Wires leave a hollow robot joint through a tube in the middle of a round circuit board, and twist as the joint turns; this part holds them just above the tube. All heights count from the board's top. The board is 80 mm across and 1.6 mm thick; a threaded M3 post, 5.5 mm across flats, can clamp the part to it 36 mm from the axis. The tube's lip, 17 mm across, ends at 9.5 mm. An encoder ring 32 mm across turns with the tube, between 3 and 7 mm. The 3 mm bundle is to be tied on the axis at 13 mm and may pull with 10 N. The joint's cover has a 42.5 mm inside radius, and over the post its boss begins 30.5 mm from the axis at a height of 15 mm. 75 a year.

The post is at the rim and the wires are in the middle, so the holder is a small crane: a 3 mm foot under the post, a 4 mm thick leg, and an arm 5 mm high and 8 mm wide that ends 1.5 mm from the axis, against the bundle. A slot near its tip takes a cable tie.

The arm's underside lies at 10.5 mm, 1 mm above the tube's lip, and slopes down to the leg once it is outside the encoder ring. A 10 N pull bends the foot most, at the post's edge: 10 x 33 / 12 = 28 MPa, below the roughly 45 MPa that PA12 bears.

One post alone would let the holder swing. A lip therefore hooks over the board's edge; it reaches 41.3 mm from the axis, inside the cover. It is only a coarse stop: with 0.1 mm of play at the round edge the holder turns 4.3° before the lip bears, which is 2.6 mm at the tip, and with the screw hole's 0.2 mm as well 7.5°, or 4.5 mm. So hold the arm on the axis while the post is tightened. The arm's outer top corner is rounded by 3 mm to pass under the cover's boss.

Powder printing makes hook, slot and slope in one piece without a tool.

The model, in CadQuery:

```python
"""Small loom holder."""

import cadquery as cq

HOLDER_W, HOLDER_FOOT, HOLDER_LEG, HOLDER_TIE, HOLDER_H = 8, 3, (5, 9), 13, 5  # over the drive board
BOARD_T = 1.6
CLEARANCE = {3: 3.4}
OUTPUT_RING_D = 32
WRIST_LOOM_D = 3

post_r = 36
board_r = post_r + 4

edge, tip, low, high = board_r + 0.1, WRIST_LOOM_D / 2, HOLDER_TIE - HOLDER_H / 2, HOLDER_TIE + HOLDER_H / 2
back, front = (post_r - step for step in HOLDER_LEG)
side = [(front, 0), (edge, 0), (edge, -BOARD_T), (edge + 1.2, -BOARD_T), (edge + 1.2, HOLDER_FOOT), (back, HOLDER_FOOT, 0.5), (back, high, 3), (tip, high, 0.8), (tip, low, 0.8),
        (OUTPUT_RING_D / 2, low), (front, low - HOLDER_H, 1)]

holder = cq.Workplane("XZ").polyline([p[:2] for p in side]).close().extrude(HOLDER_W / 2, both=True)
for x, z, radius in (p for p in side if len(p) > 2):
    holder = holder.edges(cq.selectors.NearestToPointSelector((x, 0, z))).fillet(radius)

# slot for the tie
holder = holder.cut(cq.Workplane("XY").box(1.5, HOLDER_W, 2.8).translate((tip + 3, 0, HOLDER_TIE)))
holder = holder.cut(cq.Workplane("XY").moveTo(post_r, 0).circle(CLEARANCE[3] / 2).extrude(HOLDER_FOOT))

result = holder
```
